Please design the front half of the toy robot's right upper arm. It closes against a rear half on the vertical plane through the shoulder axis. Datum: that axis, at the arm's inner face.

- Shaft: 8 mm, entering from the inner face, with an 8 × 1.5 O-ring just inside it. A 12.8 flange starts 3.95 in.
- Elbow link: it points at the elbow, 22.5 out and 42 down, and leans 14° outward. Measured up the link from the elbow, it is 16 wide and reaches 10 forward of the seam from 17 to 21.6. From 21.6 to 24.2 it reaches 12. It must not turn or pull out.
- Rear half: sockets 4.45 across and 1 deep, with 2.6 holes behind, at 12 out and 4.5 up, and at 17.5 out and 8 down.

The launcher's bracket passes 23.8 above the axis, behind the seam; the rear half meets it when the arm has swung 109° back. The arm must hold 50 mN·m in any pose and slip when a child forces it. Visible surface, 100,000 a year.

Half of every pivot and pocket lies in this shell, so all of it can be formed by a mould that opens square to the seam. It is white ABS, 1.6 mm thick, rising 18.5 mm from the seam to a rounded crown.

At the inner face a thick rib carries the half bore. First comes a 10.3 mm seat, which squeezes the O-ring's 1.5 cord to 1.15, about 23 %, and that drag holds the pose. Behind it an 8.25 mm bore carries the shaft, and the rib ends just before the flange, which keeps the arm on.

The elbow link lies in a slot 16.3 mm wide and 10.15 deep, so it can't turn. Its deeper head is trapped between two ribs 2.9 mm apart.

Two slim posts with 1.9 mm pilot holes take screws from behind, so none shows in front. Their 4.2 mm spigots locate the halves. The pilot holes run on to 14 mm from the seam in the upper post and 16 mm in the lower, close under the skin. If they ended at 11 mm, the posts would be solid beyond them, 5 mm thick on a 1.6 mm wall, and would leave sink marks on the visible front. The rings round the holes are still 1.7 mm thick at the foot, so a faint mark may remain, and the first mouldings must be looked at for it. A round stud on the outer side is split by the seam.

CAD program (CadQuery, mm):

```python
"""Right shoulder front, drawn as the left one and mirrored at the end.

x runs from the robot's middle, y is the height above the floor, and z runs forward from the seam.
The brief's datum lies at (-59.5, 283, 0) in the result.
"""

import math
import cadquery as cq

WALL = 1.6
RIB = 1.3
DRAFT = 0.6
SKIN_DRAFT = 2
PILOT = 1.9
POST, SPIGOT, SPIGOT_L = 4.7, 4.2, 1
JOURNAL = 8
RING_SEAT = 10.3
RING_ROOM = 2.2
JOURNAL_L = 3.7
PLAY = 0.25
SHOULDER_Z = 283
SHOULDER = [(59.5, 262, 5), (69, 256.3, 6), (92.5, 262.3, 6), (84, 285, 60), (69.5, 300.5, 16), (59.5, 301.5, 3)]
SHOULDER_CROWN, SHOULDER_HIGH = [(62.5, 268), (68, 263), (79, 266.5), (73, 276), (67, 283), (62.5, 284)], 18.5
SHOULDER_DOT, SHOULDER_DOT_AT, DOT_D = (82, 285.3), 32, 10
SHOULDER_SCREWS = [(71.5, 287.5), (77, 275)]
PILOT_DEPTHS = (14, 16)  # close under the skin, where a solid post would leave a sink mark
ELBOW = (82, 241)
ARM_SPREAD = 14
ELBOW_W = 8
ELBOW_CUFF = (17, 10)
ELBOW_HEAD = (21.6, 24.2, 12)
SKIN_STEPS = 20  # sections that the skin is lofted through


def lean(height, degrees=DRAFT):
    return abs(height) * math.tan(math.radians(degrees))


def turns(corners):
    """For each corner: its point, the ways in and out, and the angle it turns by, positive where the outline is convex."""
    points = [cq.Vector(c[0], c[1], 0) for c in corners]
    hand = math.copysign(1, sum(p.cross(q).z for p, q in zip(points, points[1:] + points[:1])))
    for k, p in enumerate(points):
        into, out = (p - points[k - 1]).normalized(), (points[(k + 1) % len(points)] - p).normalized()
        yield p, into, out, hand * math.atan2(into.cross(out).z, into.dot(out)), hand


def inset(corners, by):
    moved = []
    for corner, (p, into, out, angle, hand) in zip(corners, turns(corners)):
        p = p + cq.Vector(0, 0, hand).cross(into + out) * (by / (1 + into.dot(out)))
        r = corner[2] if len(corner) > 2 else 0
        moved.append((p.x, p.y, r and max(r - math.copysign(1, angle) * by, 0.2)))
    return moved


def shares(corners):
    """The share of the side before and of the side after that each corner's radius takes."""
    sides = [math.dist(c[:2], d[:2]) for c, d in zip(corners, corners[1:] + corners[:1])]
    wants = [c[2] * math.tan(abs(turn[3]) / 2) for c, turn in zip(corners, turns(corners))]
    fits = [min(1, 0.96 * side / (a + b + 1e-9)) for side, a, b in zip(sides, wants, wants[1:] + wants[:1])]
    takes = [want * min(fits[k - 1], fits[k]) for k, want in enumerate(wants)]
    return [(take / sides[k - 1], take / sides[k]) for k, take in enumerate(takes)]


def slab(x0, x1, y0, y1, z0, z1, draft=DRAFT):
    """A block that has these sides at z0 and narrows toward z1; a negative draft widens it."""
    width, depth, by = x1 - x0, y1 - y0, lean(z1 - z0, draft)
    return (
        cq.Workplane("XY", origin=((x0 + x1) / 2, (y0 + y1) / 2, z0))
        .rect(width, depth)
        .workplane(offset=z1 - z0)
        .rect(width - 2 * by, depth - 2 * by)
        .loft(ruled=True)
    )


def peg(at, d, z0, z1, draft=DRAFT):
    """A round pin of diameter d at z0 that narrows toward z1; a negative draft widens it."""
    plane = cq.Plane(origin=(at[0], at[1], z0), xDir=(0.8, 0.6, 0), normal=(0.6, -0.8, 0))
    profile = [(0, 0), (d / 2, 0), (d / 2 - lean(z1 - z0, draft), z1 - z0), (0, z1 - z0)]
    return cq.Workplane(plane).polyline(profile).close().revolve(360, (0, 0, 0), (0, 1, 0))


def rib(x0, x1, y0, y1, z0, z1=50):
    """A rib that ends at z0 and thickens toward the wall."""
    return slab(x0, x1, y0, y1, z0, z1, -DRAFT)


def skinned(sections):
    """A smooth solid over four control sections, each a ring of Bezier segments; the first and the last lie on the skin."""
    wires = []
    for step in range(SKIN_STEPS + 1):
        v = step / SKIN_STEPS
        weights = (1 - v) ** 3, 3 * v * (1 - v) ** 2, 3 * v**2 * (1 - v), v**3
        edges = []
        for segments in zip(*sections):
            points = [sum((p * w for p, w in zip(column, weights)), cq.Vector(0, 0, 0)) for column in zip(*segments)]
            edges.append(cq.Edge.makeBezier(points))
        wires.append(cq.Wire.assembleEdges(edges))
    # the copy gives each patch a surface of its own, so the patches stay separate faces
    return cq.Workplane(obj=cq.Solid.makeLoft(wires).copy())


def ring_of(corners, parts, z):
    """The Bezier segments of a rounded outline at the height z."""
    points, segments = [cq.Vector(c[0], c[1], z) for c in corners], []
    for k, (p, (before, after)) in enumerate(zip(points, parts)):
        q = points[(k + 1) % len(points)]
        start, end = p + (points[k - 1] - p) * before, p + (q - p) * after
        segments.append([start, start + (p - start) * 0.6, end + (p - end) * 0.6, end])
        segments.append([end, q + (p - q) * parts[(k + 1) % len(points)][0]])
    return segments


def pillow(base, crown, high, wall=0.0, full=0.6):
    """A half shell's body: it rises from the outline base and rounds over to the flat crown.
    high: the crown's height. With wall: the room inside."""
    top = high - wall
    crown, base = inset(crown, wall * 0.2), inset(base, wall)
    parts, waist = shares(base), inset(base, lean(full * high, SKIN_DRAFT))
    edge = [(c[0] + (w[0] - c[0]) * full, c[1] + (w[1] - c[1]) * full) for c, w in zip(crown, waist)]
    levels = (base, -0.5 if wall else 0), (waist, full * top), (edge, top), (crown, top)
    return skinned([ring_of(corners, parts, z) for corners, z in levels])


def friction_seat(start, beyond=0.6):
    """The half bores of a friction pivot, from the face where the journal enters: the O-ring's seat, then the bearing."""
    profile = [(-1.5, 0), (-0.5, RING_SEAT / 2), (RING_ROOM - 0.1, RING_SEAT / 2), (RING_ROOM, (JOURNAL + PLAY) / 2), (JOURNAL_L + beyond, (JOURNAL + PLAY) / 2), (JOURNAL_L + beyond + 0.1, 0)]
    plane = cq.Plane(origin=start, xDir=(1, 0, 0), normal=(0, 1, 0))
    return cq.Workplane(plane).polyline(profile).close().revolve(360, (0, 0, 0), (1, 0, 0))


def side_dot(at, angle, d, proud=1.0):
    """A round stud on a side wall, split by the seam."""
    profile = [(-2.5, 0), (-2.5, d / 2 + 0.8), (proud - 0.4, d / 2 + 0.4), (proud, d / 2 - 0.3), (proud + 0.15, 0.5), (proud + 0.15, 0)]
    way = (math.cos(math.radians(angle)), math.sin(math.radians(angle)), 0)
    plane = cq.Plane(origin=(*at, 0), xDir=way, normal=(0, 0, 1))
    return cq.Workplane(plane).polyline(profile).close().revolve(180, (0, 0, 0), (1, 0, 0))


def notch(x0, x1, y0, y1, depth):
    """A notch that the core makes in a rib or wall."""
    grow = lean(depth + 1) / 2
    return slab(x0 - grow, x1 + grow, y0 - grow, y1 + grow, -1, depth)


def tilted(piece):
    """Moves a piece from the elbow's own frame to the spread arm."""
    return piece.rotate((0, 0, 0), (0, 0, 1), ARM_SPREAD).translate((*ELBOW, 0))


SHOULDER_FACE = SHOULDER[0][0]


def make_left_shoulder_front():
    head0, head1, _ = ELBOW_HEAD
    body = pillow(SHOULDER, SHOULDER_CROWN, SHOULDER_HIGH).union(side_dot(SHOULDER_DOT, SHOULDER_DOT_AT, DOT_D + 2))

    room = (
        pillow(SHOULDER, SHOULDER_CROWN, SHOULDER_HIGH, WALL)
        .cut(rib(SHOULDER_FACE - 1, SHOULDER_FACE + JOURNAL_L - 0.15, SHOULDER_Z - 7, SHOULDER_Z + 7, 0))  # the friction pivot's boss
        .cut(tilted(rib(-14, 14, head0 - 2.8, head0 - 0.15, 0)))
        .cut(tilted(rib(-5, 5, head1 + 0.15, head1 + 0.15 + RIB, 0)))
    )
    for at, depth in zip(SHOULDER_SCREWS, PILOT_DEPTHS):
        room = room.cut(peg(at, POST, 0, 45, -DRAFT).cut(peg(at, PILOT, 0, depth)))

    elbow = tilted(notch(-ELBOW_W - 0.15, ELBOW_W + 0.15, 12, head0 + 0.3, ELBOW_CUFF[1] + 0.15))
    piece = body.cut(room).cut(friction_seat((SHOULDER_FACE, SHOULDER_Z, 0))).cut(elbow)

    # each slim post's spigot locates in the wide post of the other half
    for at in SHOULDER_SCREWS:
        piece = piece.union(peg(at, SPIGOT, 0, -SPIGOT_L, 8).cut(peg(at, PILOT, 0, -2, -8)))
    return piece


part = make_left_shoulder_front()

result = part.mirror("YZ")
```
